Design the coloured strip that finishes the top edge of a cabinet door's window and anchors the pane there. The door is 1.9 mm steel sheet with an opening 417 mm wide. From the middle of the opening's top edge, the door has 4.5 mm holes 11 mm up, at 0 and ±192 mm. A 4 mm polycarbonate pane lies behind the door. Its fixings pass through door and pane and end in large washers 1 mm thick and M4 locknuts 5 mm high, tightened from inside to 0.8 N m. No fixing may show on the outside. Each cabinet has two such doors, so 80 strips a year.

If nothing may show outside, the fixings must start in the strip itself. Three 4 mm holes take pressed-in M4 studs, flush with the front. They go in before the powder coat, which covers their heads, and their threads are masked. They pass through door and pane, so the same nuts hold both strip and glass. Strip, door, pane, washer and nut add up to 14.9 mm, which a 16 mm stud covers.

At 0.8 N m each stud pulls with about 0.8/(0.2·0.004) = 1 kN. A 3.04 mm strip gives the stud's head enough depth to seat in and stays flat between studs 192 mm apart.

The strip is 437 mm long, 10 mm beyond the opening at each side, and 34 mm high. It hangs 12 mm below the opening's edge and so hides the cut sheet. It is laser-cut from 5052-H32 aluminium and powder-coated in the accent colour. It weighs 0.12 kg.

The part in build123d (millimetres):

```python
"""Window trim, lying with its back on z = 0 and its front up.

X runs along the strip and Y is the height above the floor: the middle of the opening's top edge is at (0, 1925).
"""

from build123d import *

HEAVY = 3.04
WAYS = {"+x": (1, 0, 0), "-x": (-1, 0, 0), "+y": (0, 1, 0), "-y": (0, -1, 0), "+z": (0, 0, 1), "-z": (0, 0, -1)}
ORIGIN = [(0, 0)]
CUT = Mode.SUBTRACT


def grid(us, vs):
    return [(u, v) for u in us for v in vs]


def on(way, level, points=ORIGIN):
    """Places on the face that looks this way; the points are the other two coordinates, in the order x, y, z."""
    k = "xyz".index(way[1])
    return [Location(Plane((*p[:k], level, *p[k:]), x_dir=(0, 1, 0) if k == 0 else (1, 0, 0), z_dir=WAYS[way])) for p in points]


def outline(points):
    return Face(Wire.make_polygon(points))


def hole(places, kind, size, depth, wall):
    """A machined hole at each place; wall lists (diameter, depth) from its mouth down."""
    steps = [(0, -0.3), (wall[0][0], -0.3), *wall] + ([(0, wall[-1][1])] if wall[-1][0] else [])
    tool = Solid.revolve(outline([(d / 2, 0, -z) for k, (d, z) in enumerate(steps) if k != 2 or d != wall[1][0]]), 360, Axis.Z)
    with Locations(*places):
        add(tool, mode=CUT)


def drilled(places, d, depth):
    hole(places, "drilled", d, depth, [(d, 0), (d, depth + 0.3)])


def moved_by(points, x, y):
    return [(x + u, y + v) for u, v in points]


DOOR_WINDOW_X, DOOR_WINDOW_Z = (83, 500), (1025, 1925)
DOOR_PANE_X = sum(DOOR_WINDOW_X) / 2
DOOR_PANE_STUDS = grid([DOOR_PANE_X + 192 * k for k in (-1, 0, 1)], (DOOR_WINDOW_Z[0] - 11, DOOR_WINDOW_Z[1] + 11))
TRIM_Z = (DOOR_WINDOW_Z[1] - 12, DOOR_WINDOW_Z[1] + 22)
LOWER_PANE_STUDS, TRIM_STUDS = [[p for p in DOOR_PANE_STUDS if (p[1] > TRIM_Z[0]) == upper] for upper in (False, True)]

with BuildPart() as trim:
    with BuildSketch():
        with Locations((0, sum(TRIM_Z) / 2)):
            RectangleRounded(DOOR_WINDOW_X[1] - DOOR_WINDOW_X[0] + 20, TRIM_Z[1] - TRIM_Z[0], 3)
    extrude(amount=HEAVY)
    drilled(on("+z", HEAVY, moved_by(TRIM_STUDS, -DOOR_PANE_X, 0)), 4, HEAVY)

result = trim.part
```
